- Role: on each side of a hand-operated clamp, connect a lever's crank pin to the pin of a lifting rod below it.
- Datum: the rod's pin with the lever open. X runs rearward, Z up.
- Crank pin: at X -22, Z 35. It swings round a pivot at X 0, Z 22.5 as the lever rises by 72.7°, and ends 12° past centre.
- Pivot screw: its round head, 10.5 mm in diameter, stands in this part's plane. The part must come to rest against it at the end of the swing and clear it until then.
- Both pins carry pressed-in bushes of 9.05 mm outside diameter.
- Room along the pins: 5 mm.
- Guide block: fixed below this part, with its top at Z -6.5.
- Load: 353 N of pull between the pins when locked. The operator may also push on with 60 N, 195 mm from the pivot.
- Wiped with ethanol.
- 300 a year.

A straight link would clear the pivot screw's head by only 0.5 mm when open and strike it as soon as the lever moves. So the link is L-shaped. Its foot runs forward from the lower pin and its leg rises to the crank pin, which leaves 10.5 mm beside the head. Past centre, the inside of the knee comes to lie on the head and is the clamp's stop.

It is laser cut from 304 sheet, ground to 4.8 mm to leave 0.2 mm of play along the pins, and reamed to 9 mm for the bushes.

The bar is 12.5 mm wide, so each eye keeps 1.75 mm of wall: 353 / 16.8 = 21 MPa. The knee works harder, since it lies 13.7 mm off the line of pull. With an inner radius of 5.5 mm its inside edge sees about 67 MPa, a third of the yield stress. The rest is reserve for a push on the closed lever.

CAD program (FreeCAD, mm):

```python
"""Link. About its lower pin, drawn flat: its y is the brief's Z. Its knee lets the crank go past centre, until the inside of the bend lies on the pivot screw's head."""

import FreeCAD as App
import Part
from FreeCAD import Vector

LEAD_IN = 0.4
PIVOT_Z, CRANK, LIFT_PIN_Z = 256, (-22, 12.5), 233.5  # crank pin from the pivot: x, z
LINK_W, LINK_T, LINK_KNEE, LINK_BEND = 12.5, 4.8, (CRANK[0], 2), 5.5  # knee from the lift pin
BUSH_WALL = 1
PIN_D = 7


def reamed(shape, place, d, depth):
    """A fitting hole with its lead-in."""
    bore = Part.makeCylinder(d / 2, depth, place - Vector(0, 0, depth))
    lead_in = Part.makeCone(d / 2, d / 2 + LEAD_IN, LEAD_IN, place - Vector(0, 0, LEAD_IN))
    return shape.cut(bore).cut(lead_in)


pin = Vector(0, 0, 0)
knee = Vector(LINK_KNEE[0], LINK_KNEE[1], 0)
top = Vector(CRANK[0], PIVOT_Z + CRANK[1] - LIFT_PIN_Z, 0)

# unit vectors: along the lower arm, and from each arm to the inside of the bend
along = (knee - pin).normalize()
lower = Vector(along.y, -along.x, 0)
upper = Vector(1, 0, 0)
middle = (lower + upper).normalize()

half = LINK_W / 2
inner, outer = LINK_BEND, LINK_BEND + LINK_W
centre = knee + middle * ((LINK_BEND + half) / middle.dot(upper))

outline = Part.Wire([edge.toShape() for edge in (
    Part.LineSegment(pin + lower * half, centre - lower * inner),
    Part.Arc(centre - lower * inner, centre - middle * inner, centre - upper * inner),
    Part.LineSegment(centre - upper * inner, top + upper * half),
    Part.Arc(top + upper * half, top + Vector(0, half, 0), top - upper * half),
    Part.LineSegment(top - upper * half, centre - upper * outer),
    Part.Arc(centre - upper * outer, centre - middle * outer, centre - lower * outer),
    Part.LineSegment(centre - lower * outer, pin - lower * half),
    Part.Arc(pin - lower * half, pin - along * half, pin + lower * half),
)])
link = Part.Face(outline).extrude(Vector(0, 0, LINK_T))
for place in (pin, top):
    link = reamed(link, place + Vector(0, 0, LINK_T), PIN_D + 2 * BUSH_WALL, LINK_T)

result = link
Part.show(result)
```
